The battery hatch of a survey drone is a thin domed plastic lid held only on its centreline, while a foam seal pushes each long edge up with an estimated 15 N, about 98 mm from the centre, and air suction lifts the whole lid with about 27 N. This bow is one of two that keep the lid's crown, so that its edges stay down on the seal: it crosses under the lid 235 mm behind the nose, where the underside drops by some 13 mm from the middle to the ends, and it fits between two lengthwise stringers, 10 deep, whose inner faces are 173 mm apart. One goes into each aircraft, 200 a year, with 20 mm free beneath it.

Half of each edge's 15 N comes to this bow: 7.5 N at 98 mm, or 735 N mm in the middle. Suction adds 27 / 4 = 6.8 N a side at about 50 mm, or 340 N mm. Birch plywood 3 mm thick and 10 deep has a section modulus of 50 mm³, so it sees 22 MPa, which it bears.

It does give, though. With 250 mm⁴, about 9000 MPa and no help from the lid, the seal's full push would raise the lid's edge by 7.5 × 98³ / (3 × 9000 × 250) = 1.05 mm, and suction by 6.8 × 50² × (3 × 98 - 50) / (6 × 9000 × 250) = 0.3 mm. The seal is squeezed by 1.7 mm and pushes less as the edge rises, so the edge settles 1.35 / (1 + 1.05 / 1.7) = 0.8 mm up. It stays down on the seal, but with only about half of the squeeze.

The shape is the point of the piece, and laser cutting gives it directly. The top edge copies the lid's underside less a glue line. The lid also slopes from front to back across the 3 mm thickness, so I take the lower of the two faces at each point, and the bow never holds the lid off.

It is 172.8 mm long, 0.1 mm short of each stringer, which is room for glue. The ends are 8 mm deep and butt against the stringers.

The model, in CadQuery:

```python
"""Front hatch bow, drawn flat: x runs across from the lid's centreline, y is the height above the ground that the aircraft stands on, and z points forward from 235 behind the nose.

The functions that measure the lid's surface take y aft from the nose and z up.
"""

import cadquery as cq

UP = 1
WALL = 0.6
BOND = 0.12  # glue line between a skin and what lies on it
SEAM = 0.06  # half the glue line between an upper and a lower skin
ROOT = 200  # wing seam
TIP = 1010  # winglet seam
CHORD_STEPS = (0, 0, 0.08, 0.24, 0.44, 0.64, 0.84, 1, 1)
BODY_ROWS = (
    (0, 2, 985, 152, 145, (26, 72, 99, 94, 62, 40, 23), (9, 48, 66, 68, 50, 33, 28)),
    (18, 2, 980, 152, 145, (23, 70, 98, 93, 62, 39, 22), (9, 47, 66, 68, 50, 33, 25)),
    (33, 5, 915, 157, 145, (18, 63, 92, 92, 64, 39, 20), (9, 46, 67, 69, 53, 35, 20)),
    (57, 21, 848, 164, 144, (14, 54, 82, 87, 65, 41, 16), (9, 46, 66, 70, 56, 38, 14)),
    (87, 58, 784, 171, 143, (11, 48, 69, 78, 58, 39, 7), (8, 46, 59, 66, 52, 36, 7)),
    (121, 116, 733, 176, 142, (10, 41, 54, 64, 44, 32, 2), (7, 42, 44, 53, 39, 29, 2)),
    (155, 180, 704, 178, 141, (10, 31, 38, 42, 29, 18, 0.5), (7, 28, 28, 33, 24, 16, 0.5)),
    (181, 219, 697, 179, 141, (10, 26, 35, 31, 21, 12, 0.3), (6, 19, 25, 24, 18, 9, 0.3)),
    (ROOT, 231, 702, 179, 142, (10, 27, 32, 27, 17, 7, 0.3), (5, 18, 25, 23, 17, 8, 0.3)),
)
TIP_ROW = (TIP, 666, 913, 190, 179, (5, 13, 15, 12, 8, 3, 0.3), (3, 9, 12, 11, 8, 4, 0.3))
HATCH_WALL = 0.8
HATCH_INSIDE = WALL - HATCH_WALL
STRINGER_X = 88
STRINGER_DEEP = 10
BOWS = ((235, STRINGER_X - 1.6), (405, STRINGER_X - 1.6), (670, 70))  # y and half length
PLY = 3


def blend(values, t):
    """A clamped cubic B-spline over these control values, at t from 0 to 1."""
    spans = len(values) - 3
    knot = lambda k: min(max(k - 3, 0), spans) / spans
    first = min(max(int(t * spans), 0), spans - 1)
    d = list(values[first:first + 4])
    for level in (1, 2, 3):
        for j in range(3, level - 1, -1):
            a, b = knot(first + j), knot(first + j + 4 - level)
            d[j] = d[j - 1] + (d[j] - d[j - 1]) * (t - a) / (b - a)
    return d[3]


def solve(rising, goal, low=0.0, high=1.0):
    """Where a rising function reaches its goal."""
    for _ in range(14):
        middle = (low + high) / 2
        low, high = (middle, high) if rising(middle) < goal else (low, middle)
    a, b = rising(low), rising(high)
    return low + (high - low) * min(max((goal - a) / (b - a), 0), 1)


def station(x):
    """The row of the cage at x, as one flat list without x: blended in the body, straight in the wing."""
    rows = [(*r[:5], *r[5], *r[6]) for r in (*BODY_ROWS, TIP_ROW)]
    if abs(x) >= ROOT:
        return [a + (b - a) * (abs(x) - ROOT) / (TIP - ROOT) for a, b in zip(*rows[-2:])][1:]
    columns = list(zip(*[(-r[0], *r[1:]) for r in rows[-2:0:-1]], *rows[:-1]))
    t = solve(lambda t: blend(columns[0], t), abs(x))
    return [blend(column, t) for column in columns[1:]]


def chord_y(x, share):
    front, back = station(x)[:2]
    return front + (back - front) * share


def along(share):
    """The section's parameter at a share of the chord."""
    return solve(lambda v: blend(CHORD_STEPS, v), share)


def rise(x, v, side):
    return blend((0, *(station(x)[4:11] if side == UP else station(x)[11:]), 0), v) + SEAM


def inner(x, v, side):
    share, row = blend(CHORD_STEPS, v), station(x)
    return cq.Vector(x, chord_y(x, share), row[2] + (row[3] - row[2]) * share + side * rise(x, v, side))


def normal(x, v, side):
    spanwise = inner(x + 0.05, v, side) - inner(x - 0.05, v, side)
    return spanwise.cross(inner(x, v + 1e-4, side) - inner(x, v - 1e-4, side)).normalized() * side


def skin(x, v, side, out=0.0):
    """A point of the upper or lower skin, so far outside its inner surface."""
    return inner(x, v, side) + normal(x, v, side) * out


def over(x, y, side, out):
    """Station and parameter of the skin's point that lies over or under x, y."""
    at_x, at_y = x, y
    for _ in range(4):
        front, back = station(at_x)[:2]
        found = at_x, along((at_y - front) / (back - front))
        point = skin(*found, side, out)
        at_x, at_y = at_x + x - point.x, at_y + y - point.y
    return found


def height(x, y, side, out=WALL):
    return skin(*over(x, y, side, out), side, out).z


def hatch_beam(start, end, level, taper=0.5):
    """A strip on edge under a hatch, whose height is level(run); it tapers at both ends to that share of its depth."""
    top = [(run, level(run)) for run in (start + (end - start) * k / 16 for k in range(17))]
    bottom = [(run, z - STRINGER_DEEP * (taper if run in (start, end) else 1)) for run, z in top[::2]]
    return (
        cq.Workplane("XY")
        .spline(top)
        .lineTo(*bottom[-1])
        .lineTo(*bottom[-2])
        .spline(bottom[-2:0:-1])
        .lineTo(*bottom[0])
        .close()
        .extrude(PLY / 2, both=True)
    )


def hatch_bow(y, half):
    """Keeps a hatch's crown, so that its sides press the seal."""
    return hatch_beam(-half, half, lambda x: min(height(abs(x), y + k * PLY / 2, UP, HATCH_INSIDE - BOND) for k in (-1, 1)), 0.8)


result = hatch_bow(*BOWS[0])
```
